A toy's battery box has an upper shell and a door that covers most of its underside. The front 14.2 mm is left for your part, which closes the box there and holds the switch. The datum is the box's front end, in the middle of the seam plane.

The box is 34.4 mm wide with fully round sides of R9.2, so its floor lies 9.2 mm below the seam. The switch body measures 6.7 mm lengthwise, 12.7 mm across and 6.4 mm deep. It is centred 5 mm behind the datum with its back at the seam. Its 3.9 mm square knob points down, 4.5 mm long, and slides 2.2 mm across.

Two tapping screws, 2 by 8 mm, go up into the shell at 4.2 mm back and 9.8 mm to either side; its holes are 6.5 mm deep. The door starts at 14.3 mm and hooks in with a tongue, 7 mm wide and 2 mm long, whose underside is 7.8 mm below the seam. Children press the knob daily. 30,000 a year.

The switch has no screws of its own, so the cap must trap it against the shell. I sink a seat 6.4 mm deep, with 0.35 mm of clearance at its mouth that narrows to 0.13 mm with the draft. The body rests on ledges round a shallow recess. A slot of 4.4 by 6.6 mm lets the knob travel, and its end stands 1.7 mm out of the floor, enough for a fingertip.

The screw heads sit deep in the cap, 2.3 mm below the seam. That leaves 5.7 mm of each screw for the shell's 6.5 mm hole.

Behind the switch the cap is hollow and open toward the door. Its 1.3 mm floor runs on under the door's tongue with 0.1 mm of gap, so the door's front edge cannot be pulled down.

It is moulded in ABS. The round ends beyond the screws are cored out, so the plastic there stays thin and does not sink. Behind each screw, a solid block would be 4 mm thick, three times the floor's 1.3 mm, and would sink on the outside. So I sink a pocket there from the seam, 1.4 mm lengthwise and 3.8 mm across, centred 8.25 mm back and 9.8 mm to the side. That leaves walls of at least 1.3 mm round it. Its bottom follows the box's round side, so the floor stays 1.3 mm there too; a flat bottom would leave only about 0.6 mm at the outer edge. The front edge has a 0.7 mm radius.

CAD program (CadQuery, mm):

```python
"""Switch cap."""

import cadquery as cq

CLEAR_D = 2.3
SINK_D = 4.1
DRAFT = 1
RIB_DRAFT = 0.6
BOX_HALF = 17.2
BOX_R = 9.2
BOX_WALL = 1.3
BOX_INNER = BOX_R - BOX_WALL
CAP_L = 14.2
PARTITION = (8.5, 10.4)
CAP_SCREWS = [(4.2, y) for y in (-9.8, 9.8)]
SCREW_FLOOR = 2.3
POCKET_X, POCKET = 8.25, (1.4, 3.8)  # behind each screw, against sink marks
SWITCH_X, SWITCH_BODY, SWITCH_TRAVEL = 5, (6.7, 12.7, 6.4), 2.2
KNOB = 3.9
FROM_TOP = (True, True, False)


def trough(x0, x1, radius):
    """Half of the box's round-sided body, below the seam, with drafted ends."""
    ends = (
        cq.Workplane("XY")
        .moveTo((x0 + x1) / 2, 0)
        .rect(x1 - x0, 4 * BOX_HALF)
        .extrude(-(radius + 1), taper=DRAFT)
    )
    return (
        cq.Workplane("YZ", origin=(x0, 0, 0))
        .slot2D(2 * (BOX_HALF - BOX_R) + 2 * radius, 2 * radius)
        .extrude(x1 - x0)
        .intersect(ends)
    )


def sunk_screw_hole(floor):
    """The room of a screw that goes up through the seam."""
    plane = cq.Workplane("XY", origin=(0, 0, -floor))
    sink = plane.circle(SINK_D / 2).extrude(-BOX_R, taper=-RIB_DRAFT)
    clear = (
        cq.Workplane("XY", origin=(0, 0, -floor))
        .circle(CLEAR_D / 2)
        .extrude(floor, taper=-RIB_DRAFT)
    )
    return sink.union(clear)


body_x, body_y, body_z = SWITCH_BODY

part = trough(0, CAP_L, BOX_R).faces("<X").edges("not(>Z)").fillet(0.7)
part = part.cut(trough(PARTITION[1] - 0.15, 2 * CAP_L, BOX_INNER))

# the switch's seat
seat = (
    cq.Workplane("XY")
    .moveTo(SWITCH_X, 0)
    .rect(body_x + 0.35, body_y + 0.35)
    .extrude(-body_z, taper=DRAFT)
)
part = part.cut(seat)
for width, length, depth in (
    (body_x - 1, body_y - 3, BOX_INNER - body_z),
    (KNOB + 0.5, KNOB + SWITCH_TRAVEL + 0.5, BOX_R),
):
    part = part.cut(
        cq.Workplane("XY", origin=(SWITCH_X, 0, -body_z - depth)).box(
            width, length, depth, centered=FROM_TOP
        )
    )

# coring beside the screws
screw_block = (
    cq.Workplane("XY")
    .rect(2 * CAP_L, 2 * (CAP_SCREWS[1][1] + 3.2))
    .extrude(-BOX_R, taper=-DRAFT)
)
part = part.cut(trough(BOX_WALL, PARTITION[0], BOX_INNER).cut(screw_block))

# pockets behind the screws, down to the round floor
pockets = (
    cq.Workplane("XY")
    .pushPoints([(POCKET_X, y) for _, y in CAP_SCREWS])
    .rect(*POCKET)
    .extrude(-BOX_R, taper=DRAFT)
    .intersect(trough(0, CAP_L, BOX_INNER))
)
part = part.cut(pockets)

for x, y in CAP_SCREWS:
    part = part.cut(sunk_screw_hole(SCREW_FLOOR).translate((x, y, 0)))

result = part
```
